When the clamp of a lab instrument closes, its carriage also has to push down the sprung arm that carries the sample tray. This part hangs under the carriage and does the pushing.

- The carriage is a 12 mm plate with a 6.6 mm hole, for an M6 x 25 screw from above.
- With the clamp open, the arm's top face is 26 mm below the carriage's underside. The arm must then swing past freely.
- The carriage moves down 33 mm. At the end of that stroke the arm must be 28 mm lower than it started.
- The arm's spring pushes back with up to 31 N.
- The arm is black anodised aluminium, and the contact should not scratch it.
- Other parts on the arm leave a circle of 20 mm radius free round the contact point.
- A lid at 105 °C stays about 50 mm away.
- One in each instrument, 400 a year.

The length follows from the two strokes. The arm may lag the carriage by 33 - 28 = 5 mm, so the tip must start 5 mm above it: 26 - 5 = 21 mm. The same 5 mm lets the arm swing underneath.

It touches the arm at every clamping, so I make it of acetal, which is softer than the anodised surface and won't scratch it. The load is small: 31 N on a 13 mm contact circle is 0.23 MPa.

The rod is 14 mm in diameter. That leaves 4 mm of plastic round the M6 thread and fits well within the free circle. The thread is 15 mm deep, since 13 mm of the screw comes through the carriage. Its core hole is 18 mm deep, which leaves 3 mm closed at the tip, so no metal can reach the arm.

It is cut from stock rod, faced to length, tapped at one end and chamfered 0.5 mm at both.

The model, in OpenSCAD:

```openscad
// Pusher, drawn upside down: z = 0 is the tapped end against the carriage, the top is the tip that meets the arm.

$fn = 96;

PLATE_T = 8;
PLATE_H = 10;
BLOCK_H = 13.5;
SINK_Z = 137;
FOIL = 0.25;
PELTIER = [20, 74, 4];
BLOCK_Z = SINK_Z + 2 * FOIL + PELTIER[2];
SEAT_Z = BLOCK_Z + BLOCK_H - 6;
TRAY_Z = 174;
HOLDER_T = 7;
ARM_Z = TRAY_Z + HOLDER_T;
ARM_TOP = ARM_Z + PLATE_T;
ARM_DROP = 28;
PLATEN_Z = 191;
CARRIAGE_Z = 215;
SQUEEZE = 1;
STROKE = PLATEN_Z - SEAT_Z - PLATE_H + SQUEEZE;
THREAD = [[3, 0.5], [4, 0.7], [5, 0.8], [6, 1], [8, 1.25], [10, 1.5], [12, 1]];
eps = 0.01;


// Upright rod with both rims chamfered by c.
module rod(d, z0, z1, c) {
    r = d / 2;
    rotate_extrude()
        polygon([
            [0, z0], [r - c, z0], [r, z0 + c],
            [r, z1 - c], [r - c, z1], [0, z1]
        ]);
}

// Hole going up from z = 0.
module drill(d, depth) {
    translate([0, 0, -eps])
        cylinder(d = d, h = depth + eps);
}

// Blind thread, its core hole three pitches deeper.
module tap(d, depth) {
    pitch = lookup(d, THREAD);
    drill(d, depth);
    drill(round((d - pitch) * 10) / 10, depth + 3 * pitch);
}


difference() {
    rod(14, 0, CARRIAGE_Z - ARM_TOP - STROKE + ARM_DROP, 0.5);
    tap(6, 15);
}
```
